Twelve of these make the winding of a 5 kW servo motor, one on each stator tooth. The motor's voltage fixes 38 turns; each coil carries 11 A continuously, in still air.

Take x as the radius from the motor's axis, y across the tooth and z from the middle of the 75 mm core.
- The insulated tooth is 14.6 mm wide. At both ends the wire turns round a nose of 7.3 mm radius, centred 1 mm beyond the core.
- Cheeks bound the coil at x = 59.9 and 72.4. The outer one has a slot at y = 8.07.
- The next coil is the same, turned 30 degrees about the motor's axis, and must not touch.
- Both ends stand up at the same end of the core, to 23.4 mm beyond it, through 1.75 mm holes at (74.6, 8.07) and (71.6, -15.87).
- Wound by machine; 144,000 a year.

Both ends leave near the outer cheek, so the number of layers must be even: the wire travels inward and back. Enamelled copper of 1.5 mm, 1.54 over the enamel, passes the 1.75 mm holes and carries 11 / 1.77 = 6.2 A/mm2.

At a pitch of 1.56 mm, seven turns fit between the cheeks. Four layers of seven and two of five make 38. The last two are short because the slot narrows inward. With five turns, the sixth layer stays about 1.6 mm from the neighbouring coil; a sixth turn there would leave only about 0.8. The fifth layer has to stop where the sixth begins.

The first end comes down outside the cheek and jogs 3 mm inward through its slot to the first row, so it never crosses the layers. The last turn finishes at y = -15.87 and runs straight up.

CAD program (CadQuery, mm):

```python
"""Coil. 38 turns of enamelled wire in six layers."""

import math
import cadquery as cq

CORE_L = 75
NOSE_RISE = 1
WIRE, ENAMEL, WIRE_PITCH, FIRST_ROW, FIRST_LAYER = 1.5, 0.02, 1.56, 71.6, 8.07
LAYER_TURNS = (7, 7, 7, 7, 5, 5)
START_X, JOG_R, LEAD_TOP = 74.6, 2.5, 23.4


def coil_runs():
    """Where each straight run of the wire lies in the slots, in winding order."""
    runs, row = [], 0
    for layer, turns in enumerate(LAYER_TURNS):
        y, way = FIRST_LAYER + layer * WIRE_PITCH, (-1) ** layer
        for _ in range(turns):
            runs += [(FIRST_ROW - row * WIRE_PITCH, y), (FIRST_ROW - (row + way) * WIRE_PITCH, -y)]
            row += way
    return runs


def coil_path():
    """Centre line of the wire; z = 0 is the middle of the core, and both ends stand up at the rear."""
    end, top, runs = CORE_L / 2 + NOSE_RISE, CORE_L / 2 + LEAD_TOP, coil_runs()
    rise = math.sqrt((START_X - FIRST_ROW) * (4 * JOG_R - START_X + FIRST_ROW))
    jog_start = cq.Vector(START_X, FIRST_LAYER, end + rise)
    jog_middle = cq.Vector((START_X + FIRST_ROW) / 2, FIRST_LAYER, end + rise / 2)
    jog_end = cq.Vector(FIRST_ROW, FIRST_LAYER, end)

    lead = cq.Edge.makeLine(cq.Vector(START_X, FIRST_LAYER, top), jog_start)
    jog_out = cq.Edge.makeTangentArc(jog_start, cq.Vector(0, 0, -1), jog_middle)
    jog_back = cq.Edge.makeTangentArc(jog_middle, jog_out.tangentAt(1), jog_end)
    edges = [lead, jog_out, jog_back]
    for k, (here, there) in enumerate(zip(runs, runs[1:])):
        z = end if k % 2 else -end
        edges.append(cq.Edge.makeLine(cq.Vector(*here, -z), cq.Vector(*here, z)))
        edges.append(cq.Edge.makeTangentArc(cq.Vector(*here, z), cq.Vector(0, 0, z), cq.Vector(*there, z)))
    edges.append(cq.Edge.makeLine(cq.Vector(*runs[-1], -end), cq.Vector(*runs[-1], top)))
    return cq.Wire.assembleEdges(edges)


result = (
    cq.Workplane("XY", origin=(START_X, FIRST_LAYER, CORE_L / 2 + LEAD_TOP))
    .circle(WIRE / 2 + ENAMEL)
    .sweep(coil_path(), transition="transformed", clean=False)
)
```
